Between a door closer's arm and its bracket on the frame sits a small link that swivels one way and tilts the other. In the bracket it turns on a 5.2 mm upright pin, between flanges 12.2 mm apart, swinging up to 96 degrees to each side. The bracket's back wall is 8 mm behind the pin's centre, and the flanges reach 7.2 mm in front of it. The arm ends in a flat upright eye, 3 mm thick and 11 mm wide, with a 4.2 mm hole 6 mm from its end, which tilts on a 4 mm cross rivet to take up errors in mounting height. When the door is slammed, the arm pushes towards the frame with 1,220 N. Make it for 200,000 closers a year, one each.

One strip, folded round the pin and back, makes both joints without any welding. It is 2 mm thick and 11.6 mm high, which leaves 0.3 mm to each flange. The loop has a 2.7 mm inside radius round the pin's 2.6 mm; its outside is 4.7 mm from the centre, well clear of the back wall.

The legs close in at 15 degrees to lie 3 mm apart against the arm's eye. The rivet holes, 4.2 mm, are 16 mm from the pin. That puts the end of the eye 10 mm out, past the flanges when the link points straight ahead, so it can tilt.

In a slam the pin is driven into the narrowing legs. With 15 degrees on each side, 1,220 N becomes about 2.3 kN spreading each leg. A soft drawing steel is a poor choice there, so I use S355 strip of a cold-forming grade, with bends of 2 mm inside radius, one thickness. It is blanked, then wrapped round a mandrel. The slam load should be tested.

The model, in FreeCAD:

```python
"""Knuckle."""

import FreeCAD as App
import Part
from FreeCAD import Vector
from math import cos, radians, sin, tan

EYE_T = 3
EYE_END = 6
RIVET_D = 4
RIVET_PLAY = 0.2
RIVET_HOLE = RIVET_D + RIVET_PLAY
KNUCKLE_L, KNUCKLE_H, KNUCKLE_T, LOOP_R, LOOP_KICK = 16, 11.6, 2, 2.7, 15
KICK_FLAT = (LOOP_R - EYE_T / 2 - (LOOP_R + 2 * KNUCKLE_T) * (1 - cos(radians(LOOP_KICK)))) / sin(radians(LOOP_KICK))
LEG_X = (LOOP_R + 2 * KNUCKLE_T) * sin(radians(LOOP_KICK)) + KICK_FLAT * cos(radians(LOOP_KICK))

kick, loop, leg = radians(LOOP_KICK), LOOP_R + KNUCKLE_T / 2, (EYE_T + KNUCKLE_T) / 2
bend_r = 1.5 * KNUCKLE_T
bend = bend_r * tan(kick / 2)
knee = LEG_X - bend
x, y = -loop * sin(kick), loop * cos(kick)
bend_x, bend_y = -knee + bend * cos(kick), leg + bend * sin(kick)
mid_x, mid_y = -LEG_X + bend_r * sin(kick / 2), leg + bend_r * (1 - cos(kick / 2))


def outline(offset):
    """The strip's centreline, closed beyond the leg ends and offset, extruded."""
    z = -KNUCKLE_H
    top_end, top_leg = Vector(-2 * KNUCKLE_L, leg, z), Vector(-LEG_X, leg, z)
    top_bend, top_loop = Vector(bend_x, bend_y, z), Vector(x, y, z)
    low_end, low_leg = Vector(-2 * KNUCKLE_L, -leg, z), Vector(-LEG_X, -leg, z)
    low_bend, low_loop = Vector(bend_x, -bend_y, z), Vector(x, -y, z)
    curves = [
        Part.LineSegment(top_end, top_leg),
        Part.Arc(top_leg, Vector(mid_x, mid_y, z), top_bend),
        Part.LineSegment(top_bend, top_loop),
        Part.Arc(top_loop, Vector(loop, 0, z), low_loop),
        Part.LineSegment(low_loop, low_bend),
        Part.Arc(low_bend, Vector(mid_x, -mid_y, z), low_leg),
        Part.LineSegment(low_leg, low_end),
        Part.LineSegment(low_end, top_end),
    ]
    face = Part.Face(Part.Wire([c.toShape() for c in curves]))
    return face.makeOffset2D(offset).extrude(Vector(0, 0, 2 * KNUCKLE_H))


end_r = KNUCKLE_H / 2
end_x = -(KNUCKLE_L + EYE_END - end_r)
corners = [
    Vector(end_x, -KNUCKLE_H, -end_r),
    Vector(KNUCKLE_H, -KNUCKLE_H, -end_r),
    Vector(KNUCKLE_H, -KNUCKLE_H, end_r),
    Vector(end_x, -KNUCKLE_H, end_r),
]
round_end = Part.Arc(corners[3], Vector(end_x - end_r, -KNUCKLE_H, 0), corners[0])
side_view = Part.Face(
    Part.Wire(Part.makePolygon(corners).Edges + [round_end.toShape()])
).extrude(Vector(0, 2 * KNUCKLE_H, 0))
rivet_hole = Part.makeCylinder(
    RIVET_HOLE / 2, 2 * KNUCKLE_H, Vector(-KNUCKLE_L, -KNUCKLE_H, 0), Vector(0, 1, 0)
)

knuckle = (
    outline(KNUCKLE_T / 2)
    .cut(outline(-KNUCKLE_T / 2))
    .common(side_view)
    .cut(rivet_hole)
)

result = knuckle
Part.show(result)
```
